- One of two bearings in the hinge of a refuse grapple's tine.
- Along the hinge from the tine's middle: the hub ends at 72 mm, and a fixed ear begins at 77.5 mm. The tine is slid in between its ears.
- The hub is bored 75 mm H7 right through. The pin is 59.88 mm and stands still.
- A bought wiper, 60 × 68 × 4 mm, sits in the bearing's outer mouth.
- Grease comes out of the pin at the tine's middle.
- Swing: 63°, slowly. Load: about 30 kN while turning, and up to 126 kN standing on the closing stop.
- Dust, grit and dirty water.
- 144 a year.

Slow swinging under heavy load in dirt suits a greased plain bearing. I turn it from phosphor bronze tube.

It is 72 mm long, of which 68 are in the hub, so two bushes leave 8 mm between them as a grease chamber. Six grooves 0.8 mm deep run 56 mm from there. They are 60° apart, less than one swing, so the pin is wiped with grease all round. They end short of the wiper's seat, so the grease has to cross the bearing face to get out.

With the grooves taken off, about 3,200 mm² carries the load: 9 MPa turning and 39 MPa at rest.

A 4 mm collar takes side thrust and leaves 1.5 mm to the ear. Its bevel, 6 × 3 mm, leads the tine in between the ears.

The outside is 0.09 mm oversize for pressing. The bore starts at 60.08 and closes to about 60.

CAD program (CadQuery, mm):

```python
"""Hinge bush. Its collar's thrust face lies on z = 0. The grooves take grease from the room between the two bushes, and end short of the wiper."""

import cadquery as cq

HINGE_D = 60
LEAD_IN = 1
BUSH_D = 75
BUSH_L = 72
BUSH_PRESS, BUSH_SHRINK = 0.09, 0.08  # the bore closes to its size as the bush is pressed in
COLLAR_D, COLLAR_T, COLLAR_LEAD = 96, 4, (6, 3)  # the bush's collar takes the thrust, and its bevel leads the tine in between the ears
GROOVES, GROOVE_D, GROOVE_DEPTH, GROOVE_L = 6, 12, 0.8, 56  # grease grooves along each bush, less than one swing apart, from its inner end
WIPER = (HINGE_D, 68, 4)
WIPER_SEAT = 4.5


def turned(*profile):
    """A solid of revolution about z from points (radius, z)."""
    return cq.Workplane("XZ").polyline(profile).close().revolve(360, (0, 0, 0), (0, 1, 0))


r, b, collar, seat, (run, rise) = (BUSH_D + BUSH_PRESS) / 2, (HINGE_D + BUSH_SHRINK) / 2, COLLAR_D / 2, WIPER[1] / 2, COLLAR_LEAD
bush = turned((seat + LEAD_IN / 2, 0), (collar - run, 0), (collar, rise), (collar, COLLAR_T), (r, COLLAR_T), (r, BUSH_L - LEAD_IN), (r - LEAD_IN / 2, BUSH_L),
              (b + LEAD_IN, BUSH_L), (b, BUSH_L - LEAD_IN), (b, WIPER_SEAT + LEAD_IN), (b + LEAD_IN, WIPER_SEAT), (seat, WIPER_SEAT), (seat, LEAD_IN / 2))

grooves = (
    cq.Workplane("XY", origin=(0, 0, BUSH_L))
    .polarArray(b - GROOVE_D / 2 + GROOVE_DEPTH, 0, 360, GROOVES)
    .circle(GROOVE_D / 2)
    .extrude(-GROOVE_L)
)

result = bush.cut(grooves)
```
